Please design the floor under a drone's drop-in battery.

Datum: the middle of the battery bay. The bay's walls stand on the floor and measure 122 mm (x) by 210 mm (y) outside. The two long-way end walls at y = ±105 have inward flanges, 16 mm deep and 76 mm long, that rest on the floor, with M3 threads at (±25, ±95). The battery weighs 6.1 kg and stands on four rubber pads, 44 x 20 mm, centred at (±28, ±78).

In a 2 g pull-up the battery presses with 120 N. Water runs in from above when the machine is rinsed, and mustn't stand under the pack. Nothing limits you below for 100 mm, but every gram flies. 400 a year, from a shop that works in sheet.

The pads stand close to the fixing screws, 17 mm inboard of them, so the bending moment is small: 60 N a side x 17 mm is about 1,000 N mm. A flat sheet is enough, without ribs or folded edges.

It is 1.5 mm 5052-H32, laser-cut to 122 x 210 mm so that it covers the walls' lower edges, and anodised. Four 3.4 mm holes match the threads in the flanges, with screws from below.

Two drains, 50 x 32 mm, lie in the middle at y = ±21. They let rinse water out, save weight, and keep clear of the pads. The section beside them is still 72 mm wide, with a modulus of 27 mm3, so the stress is about 38 MPa. Their 8 mm corners avoid sharp notches.

The part in OpenSCAD (millimetres):

```openscad
// Cage floor.

$fn = 96;

CLEAR_3 = 3.4;  // ISO 273 medium
WEB = 8;
RAIL_Y = 109;
CROSS_L = 2 * RAIL_Y - WEB;
SHEET = 1.5;
CAGE_L = 122;
CAGE_W = CROSS_L;
CAGE_SCREW_IN = 10;
FLOOR_SCREW_X = 25;

module rounded_rectangle(length, width, r) {
    offset(r = r)
        square([length - 2 * r, width - 2 * r], center = true);
}

module cage_floor_flat() {
    difference() {
        rounded_rectangle(CAGE_L, CAGE_W, 2);
        for (x = [-1, 1], y = [-1, 1])
            translate([x * FLOOR_SCREW_X, y * (CAGE_W / 2 - CAGE_SCREW_IN)])
                circle(d = CLEAR_3);
        for (y = [-21, 21])
            translate([0, y])
                rounded_rectangle(50, 32, 8);  // drains
    }
}

linear_extrude(height = SHEET)
    cage_floor_flat();
```
